Our air shower's filter stands on a pressure chamber that is built and sealed on the bench, then screwed into the cabin. This part closes its underside.

Sizes in mm; x from the passage wall, y from mid-depth.
- Above: the chamber's walls stand on outward feet, at x 79 to 105 in front, x 254 to 272 behind, and y ±350 to ±376 at the sides.
- Fan outlet: a foam ring, 124 in x by 154 in y, comes up through the part at x 180, y -170. A collar clamps it from above with M5 screws at x 140 and 220, y -261 and -79.
- Below: a foam gasket, held to 4 by spacers, on a deck with M5 nuts at x 91, y 0, ±140, ±280; x 100 and 235, y ±364; x 235, y 0, ±290. The deck is flat up to x 276.

Chamber and deck are both weldments. The space inside the gasket is vented to the fan's suction. Build rate: 300 a year.

With a floor of its own, the chamber is a closed box whose seams can all be sealed and inspected on the bench. Underneath, only the gasket and the fan's foam ring are left to close in the cabin.

The floor is a flat plate, 192.8 x 752 mm, which reaches just to the outer edges of the feet. It is laser cut from 2 mm galvanised steel: the walls' feet are spot welded to it, and it has to press the gasket evenly between screws.

The outlet opening is 126 x 156 mm, 1 mm clear of the foam ring all round. Beside it, four M5 clinch nuts take the collar. They sit underneath and are 2 mm high, so they fit in the 4 mm gap above the deck.

Twelve holes of 8 mm pass the M5 deck screws. The 1.5 mm of play each way takes up the scatter of two weldments. Three of these screws stand inside the chamber; air that leaks past them enters the vented space and returns to the fan.

The model, in build123d:

```python
"""Plenum floor."""

from build123d import *

FAN_BOX = 280
T = 1.2
T_PLATE = 2
RIB_DEPTH = 15
FLOAT = {5: 8, 6: 9}
CLINCH_NUTS = {4: (5.4, 7.9, 2), 5: (6.4, 8.7, 2), 6: (8.7, 11, 4)}  # shank, body, height
FAN_AT = (230, 25, 350)
SCROLL = 100
OUTLET = (130, 260)
OUTLET_RIM = 12
OUTLET_PLAY = 1
COLLAR_HOLES = [(x, y) for x in (-91, 91) for y in (-40, 40)]
OUTLET_SIZE = (OUTLET[1] - OUTLET[0], SCROLL)
OUTLET_AT = (FAN_AT[0] - SCROLL / 2, FAN_AT[1] - sum(OUTLET) / 2)  # on the deck
COLLAR_SCREWS = [(OUTLET_AT[0] + y, OUTLET_AT[1] + x) for x, y in COLLAR_HOLES]
PLATE_FOOT_X = 105
PLENUM_WIDTH = 700
PLENUM_FOOT = 26
BACK_FOOT = 18
RIB_CLEAR = 10
PLENUM_BACK = FAN_BOX - T - RIB_DEPTH - RIB_CLEAR
PLATE_SCREWS = [(91, y) for y in (-280, -140, 0, 140, 280)]
PLENUM_SCREWS = [(x, y) for x in (100, 235) for y in (-364, 364)]
BACK_SCREWS = [(235, y) for y in (-290, 0, 290)]  # inside, driven through the filter's opening
DECK_SCREWS = PLATE_SCREWS + PLENUM_SCREWS + BACK_SCREWS


def about(size, centre=0):
    return centre - size / 2, centre + size / 2


def block(xs, ys, zs, mode=Mode.ADD):
    """A box between two x, two y and two z, on the part that is being built."""
    with Locations((min(xs), min(ys), min(zs))):
        Box(*(abs(b - a) for a, b in (xs, ys, zs)), align=Align.MIN, mode=mode)


def aim(point, way):
    """The place at a point whose z looks that way."""
    return Plane(origin=point, z_dir=way).location


def holes(d, way, points, depth=4):
    with Locations(*(aim(p, way) for p in points)):
        Hole(d / 2, depth)


Z = Vector(0, 0, 1)
OUTLET_HOLE = [about(size + 2 * (OUTLET_RIM + OUTLET_PLAY), centre) for size, centre in zip(OUTLET_SIZE[::-1], OUTLET_AT)]


def plenum_plan():
    """The outline round all four feet."""
    front, back = PLATE_FOOT_X - PLENUM_FOOT, PLENUM_BACK + BACK_FOOT
    with BuildSketch() as outline:
        with Locations(((front + back) / 2, 0)):
            RectangleRounded(back - front, PLENUM_WIDTH + 2 * PLENUM_FOOT, T_PLATE)
    return outline.sketch


with BuildPart() as part:
    extrude(plenum_plan(), -T_PLATE)
    block(*OUTLET_HOLE, (-T_PLATE, 0), Mode.SUBTRACT)
    holes(FLOAT[5], Z, DECK_SCREWS)
    holes(CLINCH_NUTS[5][0], Z, COLLAR_SCREWS)

result = part.part
```
